- Shaft of a 0.5 kW servo motor, up to 3000 rpm. Datum: mounting face, toward the encoder positive.
- Output: 24 h6 from -55 to -5; key 8 × 7 × 36, beginning 5 from the tip; M8 thread in the end.
- Oil seal, if fitted: runs on 30 diameter, -3 to 4.
- Front bearing: 30 bore, 6 to 25, to be held both ways on the shaft; a 1.5 circlip lies against its front.
- Two rotor cores: 35 bore, 28 to 53, one key 6 × 6 × 20.
- Rear bearing: 20 bore, 54 to 69.
- Encoder coupling: 10.05 bore with a flat 4.22 from the axis, slipped on with retaining compound, 69.5 to 76.
- Loads: 980 N across the tip, 490 N along the axis, 7.16 N m peak.
- Yearly need: 20,000.

Bending by the belt governs. At the inner end of the output keyway, 41 mm from the tip, 980 N makes 40 N m. The slotted 24 mm section has a modulus of about 1090 mm³, so the stress is 37 MPa. That is modest for C45, and strength asks for no alloy steel or hardening. The shaft is turned from bar, milled for keys and flat, hardened on the oil seal's track, and ground between centres on its seats.

Diameters rise from both ends to a 39 mm shoulder between front bearing and cores, so everything slides on from its own end. The front journal runs forward to -3.5 mm and serves as the oil seal's track. At 3000 rpm the lip rubs at 4.7 m/s, which asks for about 55 HRC; plain C45 is far softer, and the lip would wear a groove in it. So the track is induction-hardened to 55 HRC, from -3 to 4 mm, before it is ground. The hardness may run on past the circlip groove, which is turned first, and fade out under the bearing. The circlip groove lies against the bearing's front face.

Journals are 0.01 mm over the bearings' bores, and the core seat is 0.04 mm over 35. A short 28 mm neck stops the rear bearing. Relief grooves 0.25 mm deep let the wheel run out at the shoulders behind the output's, bearings' and cores' seats. The output's groove is 2 mm wide, from -7 to -5 mm; without it the 24 mm seat would meet the collar in a sharp corner, which no wheel can grind. There 49 N m on the remaining 23.5 mm makes 38 MPa, the highest in the shaft. Even trebled at the groove's corners that is 115 MPa, under half of the 250 or so that C45 bears in rotating bending.

The model, in build123d:

```python
"""Shaft."""

import math
from build123d import *

TIP_AT, COLLAR_AT = -55, -5
FRONT_BEARING_AT = 6
CORE_AT = 28
REAR_BEARING_AT = 54
STUB_AT = 69.5
BEARING_GRIP = 0.01
SNUG = 0.02
PRESS = 0.04
UNDER_H6 = 0.006
LEAD_IN = 0.5
SHAFT_D, COLLAR_D, SHOULDER_D, CORE_SEAT_D, NECK_D, NECK_L, STUB_D, FLAT = 24, 28, 39, 35, 28, 1, 10, 4.2
JOURNAL_AT, RELIEF_W, RELIEF_DEEP = -3.5, 2, 0.25  # the front journal runs on as the oil seal's track, induction-hardened to 55 HRC from -3 to 4
END_THREAD, END_DRILL, END_TAP, END_DEEP, CENTRE_D = 8, 6.8, 20, 25, 4
KEY, KEY_DEEP, KEY_FROM_TIP = (8, 7, 36), 4, 5  # DIN 6885 A
CORE_KEY = (6, 6, 20)
CORE_KEY_DEEP = 3.5
CORE_L = 12.5
FRONT_BEARING = (30, 72, 19)
REAR_BEARING = (20, 52, 15)
SHAFT_CLIP = (28.6, 1.6, 1.5)  # DIN 471: groove, its width, ring
BAR_H = 6.5
MIN_Z = (Align.CENTER, Align.CENTER, Align.MIN)


def slope(angle):
    return math.tan(math.radians(angle))


def section(points, plane=Plane.XZ, rounds=()):
    """A closed outline; rounds: (index of a corner, radius)."""
    with BuildSketch(plane) as outline:
        Polygon(*points, align=None)
        for k, radius in rounds:
            fillet(outline.vertices().sort_by_distance((*points[k], 0))[0], radius)
    return outline.sketch


def drilled(d, deep, thread=0, thread_deep=0, point_angle=118):
    """A blind hole from z = 0 downward, with the drill's point and its thread at the major diameter."""
    mouth = [(thread / 2, 0), (thread / 2, -thread_deep), (d / 2, -thread_deep)] if thread else [(d / 2, 0)]
    with BuildPart() as hole:
        revolve(section([(0, 0), *mouth, (d / 2, -deep), (0, -deep - d / 2 * slope(90 - point_angle / 2))]), Axis.Z)
    return hole.part


def flipped(x, y, z):
    return Location((x, y, z), (180, 0, 0))


SHOULDER_AT = FRONT_BEARING_AT + FRONT_BEARING[2]
FRONT_JOURNAL_D, REAR_JOURNAL_D = FRONT_BEARING[0] + BEARING_GRIP, REAR_BEARING[0] + BEARING_GRIP
STUB_END = STUB_AT + BAR_H
SHAFT_STEPS = [(SHAFT_D - UNDER_H6, TIP_AT), (COLLAR_D, COLLAR_AT), (FRONT_JOURNAL_D, JOURNAL_AT), (SHOULDER_D, SHOULDER_AT), (CORE_SEAT_D + PRESS, CORE_AT),
               (NECK_D, REAR_BEARING_AT - NECK_L), (REAR_JOURNAL_D, REAR_BEARING_AT), (STUB_D + BEARING_GRIP, STUB_AT)]  # diameter, where it starts
SHAFT_GROOVES = [(SHAFT_D - 2 * RELIEF_DEEP, COLLAR_AT - RELIEF_W, RELIEF_W),
                 (SHAFT_CLIP[0], FRONT_BEARING_AT - SHAFT_CLIP[1], SHAFT_CLIP[1]), (FRONT_BEARING[0] - 2 * RELIEF_DEEP, SHOULDER_AT - RELIEF_W, RELIEF_W),
                 (CORE_SEAT_D - 2 * RELIEF_DEEP, CORE_AT, RELIEF_W), (REAR_BEARING[0] - 2 * RELIEF_DEEP, REAR_BEARING_AT, RELIEF_W)]  # diameter, start, width
KEY_AT, CORE_KEY_AT = TIP_AT + KEY_FROM_TIP + KEY[2] / 2, CORE_AT + CORE_L


def shaft_outline(steps=SHAFT_STEPS):
    """(r, z) from the tip to the stub's end, each step with its lead-in."""
    points, sizes = [], [0, *(d for d, _ in steps), 0]
    for k, (d, start) in enumerate(steps):
        r, end = d / 2, steps[k + 1][1] if k + 1 < len(steps) else STUB_END
        points += [(r - LEAD_IN, start), (r, start + LEAD_IN)] if d > sizes[k] else [(r, start)]
        points += [(r, end - LEAD_IN), (r - LEAD_IN, end)] if d > sizes[k + 2] else [(r, end)]
    return points


with BuildPart() as shaft:
    revolve(section([(0, TIP_AT), *shaft_outline(), (0, STUB_END)]), Axis.Z)
    for d, start, width in SHAFT_GROOVES:
        revolve(section([(d / 2, start), (SHOULDER_D, start), (SHOULDER_D, start + width), (d / 2, start + width)]), Axis.Z, mode=Mode.SUBTRACT)
    with Locations(flipped(0, 0, TIP_AT)):
        add(drilled(END_DRILL, END_DEEP, END_THREAD, END_TAP), mode=Mode.SUBTRACT)
    for d, place in ((END_THREAD + 2, Location((0, 0, TIP_AT))), (CENTRE_D, flipped(0, 0, STUB_END))):
        with Locations(place):
            Cone(d / 2, 0, d / 2 / slope(30), align=MIN_Z, mode=Mode.SUBTRACT)  # 60 degree centres
    for (width, _, length), floor, middle in ((KEY, SHAFT_D / 2 - KEY_DEEP, KEY_AT), (CORE_KEY, CORE_SEAT_D / 2 - CORE_KEY_DEEP, CORE_KEY_AT)):
        with BuildSketch(Plane.XZ.offset(-floor)):
            with Locations((0, middle)):
                SlotOverall(length, width - SNUG, rotation=90)
        extrude(amount=-2 * KEY_DEEP, mode=Mode.SUBTRACT)
    with Locations((0, FLAT + STUB_D / 2, STUB_AT)):
        Box(2 * STUB_D, STUB_D, BAR_H, align=MIN_Z, mode=Mode.SUBTRACT)

result = shaft.part
```
